When one person lifts a cleaning robot by a single handle, 370 N has to pass from the handle to the frame and not through the plastic deck. Measured from the deck's underside and the side plate's outer face, the handle's two M6 screws come through the deck 26 mm outboard and 200 mm apart. The plate's top edge is 32 mm down, and its two M6 threads are 57 mm down and 120 mm apart, centred on the handle. A moving track leaves 8 mm beside the plate, and its upper run is 23 mm below the deck. Rain and wash water reach the part, of which 600 are made a year.

An angle does this job: a flange under the deck and a web down the plate. Laser-cut 5052-H32 with one bend needs no tooling. The flange is 40 mm wide and 226 mm long, so both handle screws fall within it, and the web is 71 mm deep.

Strength sets the thickness, not the space beside the track. The 3 mm web leaves 5 mm to the belt's edge, and 5 mm sheet would still leave 3 mm. The button heads, 3.3 mm high, stand below the upper run: its guide rib ends 35 mm under the deck, and they begin 52 mm under it.

Each handle screw lifts 185 N at 24.5 mm from the web's middle. If only 50 mm of the bend beside it works, that is 4.5 N m / 75 mm³ = 60 MPa, against a yield near 190. A jerk can double the load: 3 mm sheet then sees 120 MPa, but 2 mm sheet would see 2 x 4.6 N m / 33 mm³ = 278 MPa and stay bent. The web leans on the plate's top edge as it is loaded, 25 mm above its own screws. The web's lower corners are rounded to 8 mm.

CAD program (FreeCAD, mm):

```python
"""Handle bracket. Drawn for the right side: x from the robot's middle, y from the middle of the handle, z up from the glass.
The side plate's outer face is at x = 196 and the deck's underside at z = 137. It takes the handle's lift to the side plate."""

import FreeCAD as App
import Part
from FreeCAD import Vector

SKIN = 3  # wall of the formed shell and lid
DECK_Z = 140
HANDLE_X = 222
HANDLE_SPAN = 200
BRACKET_T, BRACKET_L, BRACKET_OUT, BRACKET_LOW, BRACKET_SCREWS = 3, 226, 236, 66, (60, 80)  # under each handle; screws' offset and height
PLATE_X = 190
PLATE_T = 6
PLATE_OUT = PLATE_X + PLATE_T
CLEAR = {3: 3.4, 4: 4.5, 5: 5.5, 6: 6.6, 8: 9}
SIDES = (-1, 1)
LEFT = Vector(-1, 0, 0)
UP = Vector(0, 0, 1)


def edges_at(shape, *points):
    """The edges whose middles lie at the points."""
    return [e for e in shape.Edges if any(e.CenterOfMass.distanceToPoint(p) < 0.01 for p in points)]


def drilled(d, depth, place, axis=UP):
    """A plain hole from place, down against axis."""
    return Part.makeCylinder(d / 2, depth, place, axis * -1)


top = DECK_Z - SKIN
inner_x, inner_z = PLATE_OUT + BRACKET_T, top - BRACKET_T
corners = [
    (BRACKET_OUT, top),
    (PLATE_OUT, top),
    (PLATE_OUT, BRACKET_LOW),
    (inner_x, BRACKET_LOW),
    (inner_x, inner_z),
    (BRACKET_OUT, inner_z),
]
points = [Vector(x, -BRACKET_L / 2, z) for x, z in corners]
profile = Part.Face(Part.makePolygon(points + points[:1]))
bracket = profile.extrude(Vector(0, BRACKET_L, 0))

# the sheet is bent at an inner radius of its thickness
bracket = bracket.makeFillet(2 * BRACKET_T, edges_at(bracket, Vector(PLATE_OUT, 0, top)))
bracket = bracket.makeFillet(BRACKET_T, edges_at(bracket, Vector(inner_x, 0, inner_z)))

low_corners = [Vector(PLATE_OUT + BRACKET_T / 2, end * BRACKET_L / 2, BRACKET_LOW) for end in SIDES]
bracket = bracket.makeFillet(8, edges_at(bracket, *low_corners))

holes = [drilled(CLEAR[6], BRACKET_T, Vector(HANDLE_X, end * HANDLE_SPAN / 2, top)) for end in SIDES]
holes += [drilled(CLEAR[6], BRACKET_T, Vector(PLATE_OUT, end * BRACKET_SCREWS[0], BRACKET_SCREWS[1]), LEFT) for end in SIDES]
bracket = bracket.cut(holes)

result = bracket
Part.show(result)
```
